This lid closes a mist basin on a soft seal and carries its equipment. Zero is the robot's centre axis, x right, y rearward.

- Basin opening: 190 × 252, corners 30, centred at y = 54, with a 24 mm flange; M4 screws at (±110, −30), (±110, 54), (±110, 138), (±50, −87), (±50, 195).
- Fan, 76 mm bore, at (0, −28), with M4 screws 35.75 mm out each way.
- Mist pipe socket, 67.8 mm spigot, at (0, 75), joined airtight.
- M8 float switches at (±36, 140); M20 float valve at (68, −34).
- Feed valve, M4 screws at (52, 100) and (84, 60).
- Overflow pipe, 20 mm, standing below (−62, −34). Round it a sleeve, 32 mm outside and 28.4 inside, is welded airtight under the lid and reaches 78 mm down, into the liquid.

Whatever drips on top must end in the overflow. For service the lid slides out between posts 248 mm apart. Dilute peroxide, about 0.5 kg of equipment, 200 a year.

Peroxide and an airtight pipe joint point to polypropylene, which resists the liquid and can be welded. I rout the lid from 10 mm plate. A formed lid would be thinner and would need inserts for every screw.

The outline follows the basin's flange, 238 × 300 mm, so it passes between the posts with 5 mm a side. Ten millimetres gives the fan and feed valve screws a full-depth M4 thread in the plate itself, and keeps the edge straight between seal screws up to 100 mm apart.

Drips are caught by a gutter 8 mm wide and 3 mm deep. It runs round all the equipment, just inside the seal screws. A short branch leads from it to an 8 mm hole above the overflow pipe. The hole opens inside the sleeve, whose foot is under liquid, so the fan can't blow mist out through it. Under the gutter 7 mm of plate remains.

The remaining openings are plain: 76 mm for the fan, 68 for the socket, 20.5 for the float valve and 8.5 for the floats.

The part in build123d (millimetres):

```python
"""Basin lid."""

import math
from build123d import *

NECK_Y = 75


def four(x, y, y0=0):
    return [(i * x, y0 + j * y) for j in (-1, 1) for i in (-1, 1)]


def pair(x, y=0):
    return [(-x, y), (x, y)]


def shifted(points, by):
    return [(x + by[0], y + by[1]) for x, y in points]


CLEAR = {3: 3.4, 4: 4.5, 5: 5.5, 6: 6.6}  # clearance holes, ISO 273
BASIN_Y = 54
BASIN = (190, 252, 30)
BASIN_FLANGE = 24
BASIN_SCREWS = four(110, 84, BASIN_Y) + pair(110, BASIN_Y) + four(50, 141, BASIN_Y)
LID_T = 10
GUTTER_OUT, GUTTER_W, GUTTER_DEEP = 9, 8, 3  # rings all that stands on the lid, and empties down the overflow
FAN_AT = (0, -28)
FAN_BORE = 76
FAN_SCREWS = four(35.75, 35.75)
FLOATS = pair(36, 140)
FLOAT_HOLE = 8.5
FEED = (68, -34)
VALVE_AT = (FEED[0], 80)
VALVE_SCREWS = [(-16, 20), (16, -20)]
INLET_STEM = 20
OVERFLOW = (-62, -34)
SOCKET_SPIGOT = 68


def rod(d, z0, z1, at=((0, 0),), on=Plane.XY, mode=Mode.ADD, taper=0):
    """Round bosses from z0 to z1."""
    with BuildSketch(on.offset(z0)) as sketch:
        with Locations(*at):
            Circle(d / 2)
    extrude(sketch.sketch, abs(z1 - z0), dir=on.z_dir * math.copysign(1, z1 - z0), taper=taper, mode=mode)


def bore(d, z0, z1, at=((0, 0),), on=Plane.XY, taper=0):
    rod(d, z0, z1, at, on, Mode.SUBTRACT, taper)


def oblong(w, l, r=0, on=Plane.XY, at=((0, 0),), grow=0):
    with BuildSketch(on) as sketch:
        with Locations(*at):
            if r:
                RectangleRounded(w + 2 * grow, l + 2 * grow, max(r + grow, 1))
            else:
                Rectangle(w + 2 * grow, l + 2 * grow)
    return sketch.sketch


def level(z):
    return Plane.XY.offset(z)


def gutter_edge(inset=0):
    return oblong(*BASIN, at=[(0, BASIN_Y)], grow=GUTTER_OUT - inset)


LID_TAPS = shifted(FAN_SCREWS, FAN_AT) + shifted(VALVE_SCREWS, VALVE_AT)
GUTTER_MOUTH = (GUTTER_W / 2 - GUTTER_OUT - BASIN[0] / 2, OVERFLOW[1])


def gutter_branch():
    with BuildSketch() as branch, Locations(((GUTTER_MOUTH[0] + OVERFLOW[0]) / 2, OVERFLOW[1])):
        SlotCenterToCenter(OVERFLOW[0] - GUTTER_MOUTH[0], GUTTER_W)
    return branch.sketch


with BuildPart() as lid:
    extrude(oblong(*BASIN, at=[(0, BASIN_Y)], grow=BASIN_FLANGE), LID_T)
    bore(CLEAR[4], 0, LID_T, BASIN_SCREWS)
    bore(FAN_BORE, 0, LID_T, [FAN_AT])
    bore(4, 0, LID_T, LID_TAPS)
    bore(SOCKET_SPIGOT, 0, LID_T, [(0, NECK_Y)])
    bore(FLOAT_HOLE, 0, LID_T, FLOATS)
    bore(INLET_STEM + 0.5, 0, LID_T, [FEED])
    with BuildSketch(level(LID_T)):
        add(gutter_edge())
        add(gutter_edge(GUTTER_W), mode=Mode.SUBTRACT)
        add(gutter_branch())
    extrude(amount=-GUTTER_DEEP, mode=Mode.SUBTRACT)
    bore(GUTTER_W, 0, LID_T, [OVERFLOW])

result = lid.part
```
